Design one blade that serves as both the fixed lower and the moving upper blade of a manual guillotine shear. It cuts steel sheet up to 0.8 mm thick, 400 N/mm2, over 2,000 mm. The upper blade is raked 3 degrees, so the force is 1,954 N at one spot that travels along the edge, with 391 N pushing the blades apart. Their faces pass each other with a gap of 0.08 mm.

Each blade lies in a seat 3 mm deep. Measured from the cutting edge, the seat's shoulder is at 59.4 mm and a row of M10 threads, 12 mm deep, at 30 mm. From mid length the threads are at ±122.5, ±367.5, ±612.5, ±857.5 and ±985. The shoulder is straight over 2,034 mm.

Customers must be able to put in a fresh edge with hand tools. Shops are damp and dusty. With two per machine that makes 600 a year.

Sheet steel wears an edge, so the blade is O1 tool steel, hardened through to about 58 HRC. It is sawn from flat bar, then bevelled and counterbored while soft. Faces, bevels and lands are ground after hardening.

The section is 60 x 10 mm and the length 2,030, which covers the cut with 15 mm to spare at each end. Both long edges of the front face cut, and the holes are symmetrical: a blunt blade is turned end for end. Behind each edge a 5 degree bevel gives relief. It ends in a flat land 3 mm wide, which rests on the seat's shoulder, so the spare edge carries nothing.

Screw heads may not stand out, since the other blade passes at 0.08 mm. They sit in counterbores 22 mm wide and 6 deep, which leave 4 mm under the head. The holes are 13 mm for M10, because hardening can shift the end holes by about 1 mm.

The model, in build123d:

```python
"""Blade. The origin is the middle of the front face, 30 from each cutting edge. Both long edges of the face y = 0 cut: it is turned end for end when one is blunt."""

from math import radians, tan
from build123d import *

BLADE_L, BLADE_H, BLADE_T = 2030, 60, 10
BLADE_BEVEL = 5
REBATE = 3
BLADE_HOLE, BLADE_RECESS_D, BLADE_RECESS = 13, 22, 6  # the screws float 1.5 each way; hardening moves the end holes by up to 1
BLADE_PITCH, BLADE_ROW, BLADE_END_SCREW = 245, 8, 985
BLADE_SCREWS = [-BLADE_END_SCREW, *[(k - (BLADE_ROW - 1) / 2) * BLADE_PITCH for k in range(BLADE_ROW)], BLADE_END_SCREW]
BLADE_SEAT = BLADE_H - (BLADE_T - REBATE) * tan(radians(BLADE_BEVEL))  # from the edge to the shoulder


def facing(at, way):
    """A place whose z axis points that way."""
    return Plane(origin=at, x_dir=(0, 1, 0) if way[0] else (1, 0, 0), z_dir=way).location


edge, land = BLADE_H / 2, BLADE_SEAT - BLADE_H / 2
with BuildPart() as blade:
    with BuildSketch(Plane.YZ):
        Polygon((0, -edge), (BLADE_T - REBATE, -land), (BLADE_T, -land), (BLADE_T, land), (BLADE_T - REBATE, land), (0, edge), align=None)
    extrude(amount=BLADE_L / 2, both=True)
    with Locations(*[facing((x, 0, 0), (0, -1, 0)) for x in BLADE_SCREWS]):
        CounterBoreHole(BLADE_HOLE / 2, BLADE_RECESS_D / 2, BLADE_RECESS)  # ISO 7380 M10

result = blade.part
```
